A field robot's deck rests on eight linear-guide carriages, and this part sits between each carriage and the cross beam above it, so that all eight carriages lie in one plane although the beams have been welded into a frame. The beam is a 60 × 60 × 3 mm steel tube with 6 mm corner radii; the carriage's top face is 50.5 mm along the beam and 44 mm across, with four M5 threads, 6 mm deep, at ±18 mm along and ±16 mm across from its centre, and the screws come down from inside the tube through its lower wall. On level ground a carriage pushes or pulls with up to 11 kN, outdoors in damp and dust, and 80 parts are needed a year.

Welding pulls the beams out of line, so the flat face has to be made afterwards. That calls for metal to mill away, and the tube's 3 mm wall has none to spare.

- **Material and process:** S235 flat bar, sawn to length and welded to the beam. The face and the four 5.5 mm holes are then cut in the finished frame, all eight pads in one set-up.
- **Plan size:** 50 × 44 mm, to support the carriage's bolted face. The tube's flat is 60 − 2 × 6 = 48 mm wide, which leaves 2 mm on each side for the weld.
- **Thickness:** 4 mm after milling. With the tube's wall the screw grips 7 mm, so an M5 × 12 enters the thread by 5 of its 6 mm and does not bottom.
- **Load:** 11 kN over four screws is about 2.8 kN each.

CAD program (CadQuery, mm):

```python
"""Carriage pad. All eight are milled level and drilled in one set-up; the face for the carriage lies on z = 0."""

import cadquery as cq

CARRIAGE_PAD = (50, 44, 4)
CLEAR = {3: 3.4, 4: 4.5, 5: 5.5, 6: 6.6, 8: 9, 12: 13.5}
BOTH = (-1, 1)

CARRIAGE_HOLES = [(i * 18, j * 16) for i in BOTH for j in BOTH]

result = (
    cq.Workplane("XY")
    .box(*CARRIAGE_PAD, centered=(True, True, False))
    .pushPoints(CARRIAGE_HOLES)
    .circle(CLEAR[5] / 2)
    .cutThruAll()
)
```
